Closing this screw lets a bottle jack build pressure; opening it lets the oil run back to the reservoir. It does so by pressing a 6 mm ball onto a 3 mm seat, against oil at up to 840 bar. All distances are from the jack's axis, outward along the screw. The seated ball's outer side is at 42.5 mm, in a 7 mm pocket. The iron base has an M10 x 1 thread from 46 to 58 mm, then a 12 mm reamed bore out to its face at 70 mm. That face is a 17 mm spot face; the cast boss around it stands out to about 72 mm.

Reservoir oil stands around the ball and must not leak out along the screw. The ball needs 2 mm of lift within two turns. The user turns the screw with the end of the pump handle, a tube of 22 mm with a 16 mm bore and a slot 4.5 mm wide and 8 mm deep. Annual quantity is 3,000.

The oil pushes on the ball with 84 MPa × 7.1 mm² = 0.6 kN, which an M10 x 1 thread holds easily. Its 1 mm pitch gives the 2 mm of lift in exactly two turns. I turn the screw from C45 bar, harden and grind the tip that bears on the ball, and blacken it.

The tip is 5 mm across, to enter the ball's 7 mm pocket. Behind the thread the stem grows to 11.9 mm and fills the reamed bore. A groove there takes an 8.5 x 2 O-ring. It sees only reservoir pressure, since the ball holds back the high side, and it never has to pass over the thread. Two turns open, it is still inside the bore.

The stem ends at 84 mm, 14 mm outside the spot face. A 4 mm cross hole at 78 mm takes a spring pin for the handle's slot. With the pin at the bottom of the slot, the handle's end is at 80 − 8 = 72 mm, level with the cast boss around the spot face, and may rub on it. That does no harm: the boss can only keep the handle from going fully home, and the slot, 8 mm deep, still holds the 4 mm pin.

The part in CadQuery (millimetres):

```python
"""Release screw. Along z, counted from the jack's axis: tip, M10 x 1 with its relief, gland with its O-ring groove, and stem."""

from math import sqrt
import cadquery as cq

CORNER_RADIUS = 0.5
CROSS_PIN_D = 4
BALL_D = 6
COIN_DEPTH = 0.05
RELEASE_END = 84
RELEASE_SEAT = 37
RELEASE_SEAT_D = 3
RELEASE_TIP_D = 5
RELEASE_THREAD, RELEASE_PITCH, RELEASE_THREAD_R, RELEASE_NECK_D = 10, 1, 46, 8.4
RELEASE_GLAND_D, RELEASE_GLAND_R, RELEASE_PLAY = 12, 58, 0.1
RELEASE_GROOVE_R, RELEASE_GROOVE_D, RELEASE_GROOVE_W = 63.5, 8.7, 2.65  # O-ring 8.5 x 2
RELEASE_PIN_R = 78
RELEASE_BALL_R = RELEASE_SEAT + sqrt(BALL_D**2 - RELEASE_SEAT_D**2) / 2 - COIN_DEPTH
RELEASE_FIRST_R, RELEASE_SHOULDER_R = RELEASE_THREAD_R + 2 * RELEASE_PITCH, RELEASE_GLAND_R + 2 * RELEASE_PITCH

tip, thread, neck, root = RELEASE_TIP_D / 2, RELEASE_THREAD / 2, RELEASE_NECK_D / 2, RELEASE_GROOVE_D / 2
gland, start = (RELEASE_GLAND_D - RELEASE_PLAY) / 2, RELEASE_BALL_R + BALL_D / 2
near, far = RELEASE_GROOVE_R - RELEASE_GROOVE_W / 2, RELEASE_GROOVE_R + RELEASE_GROOVE_W / 2

screw = (
    cq.Workplane("XZ")
    .moveTo(0, start)
    .lineTo(tip - 0.3, start)
    .lineTo(tip, start + 0.3)
    .lineTo(tip, RELEASE_FIRST_R - CORNER_RADIUS)
    .tangentArcPoint((tip + CORNER_RADIUS, RELEASE_FIRST_R), relative=False)
    .lineTo(neck, RELEASE_FIRST_R)
    .lineTo(thread, RELEASE_FIRST_R + thread - neck)
    .lineTo(thread, RELEASE_GLAND_R)
    .lineTo(neck, RELEASE_GLAND_R)
    .lineTo(neck, RELEASE_SHOULDER_R)
    .lineTo(gland, RELEASE_SHOULDER_R)
    .lineTo(gland, near)
    .lineTo(root, near)
    .lineTo(root, far)
    .lineTo(gland, far)
    .lineTo(gland, RELEASE_END - 1)
    .lineTo(gland - 1, RELEASE_END)
    .lineTo(0, RELEASE_END)
    .close()
    .revolve(360, (0, 0, 0), (0, 1, 0))
)
cross_pin = (
    cq.Workplane("XZ", origin=(0, 0, RELEASE_PIN_R))
    .circle(CROSS_PIN_D / 2)
    .extrude(RELEASE_GLAND_D, both=True)
)

result = screw.cut(cross_pin)
```
